The lid of a robot's computer box also carries its two navigation sensors. Positions are sideways and forward from the middle of the box's rear edge.

- The box is 222 mm wide and 244 long. Its rim has six M4 threads, at 101 mm on each side and 10, 94 and 178 mm forward.
- A 3 mm foam gasket on the rim is pressed to 2 mm.
- Lidar: 0.4 kg, 66 mm across, centred at 0, 150. Four M4 threads in its foot lie on a 44 mm circle, at 45 degrees to the box's sides.
- Camera bar: 0.48 kg, 252 x 100 mm, covering everything beyond 192 mm forward. Its foot has M4 threads 60 mm to each side at 212 mm. The foot is sealed to the lid, and two cables, 3 and 4 mm thick, leave it at 0, 212.
- Rain, sun and shaking on rough ground.
- One per robot, 20 a year.

This is a cover and a sensor mount in one, and every hole runs straight through it. A flat plate laser-cut from 5052 puts both sensors and the rim's screws in place in one cut, so the sensors keep their position to each other.

I use 3 mm. The plate has to press the foam down between screws up to 202 mm apart and along a front edge 66 mm past the last pair, and hold a camera bar that overhangs the front edge by 48 mm.

The outline follows the box, 222 x 244 mm, with 3 mm corners. All the M4 holes are 4.5 mm. Six take the rim's screws, and the last pair stays 14 mm behind the camera bar, where a key still reaches. The four lidar holes and the two for the bar are screwed from below, so the sensors go on before the lid does. A 12 mm hole lets the bar's two cables straight down inside its sealed foot, out of the rain.

The part in FreeCAD (millimetres):

```python
"""Box lid. The middle of the box's rear edge is at x = 0, y = 452; the lid's underside is z = 0."""

import math
import FreeCAD as App
import Part
from FreeCAD import Vector

CLEAR = {3: 3.4, 4: 4.5, 5: 5.5, 6: 6.6, 8: 9, 10: 11}


def polar(r, angle, centre=(0, 0)):
    return centre[0] + r * math.cos(math.radians(angle)), centre[1] + r * math.sin(math.radians(angle))


def ring(d, count, start=0):
    return [polar(d / 2, start + 360 * k / count) for k in range(count)]


def grid(xs, ys):
    return [(x, y) for x in xs for y in ys]


def pair(x, middle=0):
    return middle - x, middle + x


COVER_T = 3
BOX_X = 111
BOX_Y = (452, 696)
BOX_SCREWS = grid(pair(101), (462, 546, 630))
LIDAR_AT = (0, 602)
LIDAR_PCD = 44
NAV_AT = (0, 694)
NAV_HOLES = grid(pair(60), (-30,))


def cutouts(points, d):
    """Round holes through the lid."""
    return [Part.makeCylinder(d / 2, COVER_T + 2, Vector(x, y, -1)) for x, y in points]


def panel(xs, ys, r):
    plate = Part.makeBox(xs[1] - xs[0], ys[1] - ys[0], COVER_T, Vector(xs[0], ys[0], 0))
    corners = [e for e in plate.Edges if e.BoundBox.ZLength > COVER_T / 2]
    return plate.makeFillet(r, corners)


def shifted(points, by):
    return [(p[0] + by[0], p[1] + by[1]) for p in points]


LIDAR_SCREWS = shifted(ring(LIDAR_PCD, 4, 45), LIDAR_AT)
NAV_SCREWS = shifted(NAV_HOLES, NAV_AT)
NAV_LEAD = (0, NAV_SCREWS[0][1])


def make_box_lid():
    part = panel(pair(BOX_X), BOX_Y, 3)
    holes = cutouts(BOX_SCREWS + LIDAR_SCREWS + NAV_SCREWS, CLEAR[4])
    holes += cutouts([NAV_LEAD], 12)
    return part.cut(holes)


result = make_box_lid()
Part.show(result)
```
